Two ball bearings carry a drone motor's 8 mm shaft, and something must hold their inner rings apart. Heights are from the upper face of the lower bearing.

- Inner rings: 8 mm bore, 11.5 mm outside. Only these may be touched.
- The lower outer ring bears on a shoulder at 0. A second shoulder, at 9 mm, carries a wave washer that presses on the upper outer ring. That washer must be squeezed to 1.0 mm.
- The bore of the post between the bearings is 17 mm, and the washer's is 15 mm.
- An M4 screw at the shaft's end clamps rings and spacer together; allow 2 kN.
- 6,000 rpm, damp air.
- Yearly need: 3,000.

The length does the work here. With the washer's shoulder at 9 mm and 1.0 mm wanted for the washer, the upper bearing must start at 10 mm, so the spacer is 10 mm long. A longer one would slacken the preload, a shorter one would raise it.

It is turned from 303 stainless bar, which machines freely and resists damp, and faced to length. The outside is 11 mm, inside the ring's 11.5 mm, so it cannot touch a seal or an outer ring. The bore is 8.2 mm: it slips over the shaft, and the end faces alone set the bearings' distance.

That leaves 42 mm² of section, and 2 kN of clamping makes 47 MPa.

The part in CadQuery (millimetres):

```python
"""Bearing spacer."""

import cadquery as cq

PILOT_Z = 15
POST_Z = 37
BEARING_W = 6
SPACER_L = POST_Z - PILOT_Z - 2 * BEARING_W
SPACER_OUT, SPACER_IN = 5.5, 4.1

result = cq.Workplane("XY").circle(SPACER_OUT).circle(SPACER_IN).extrude(SPACER_L)
```
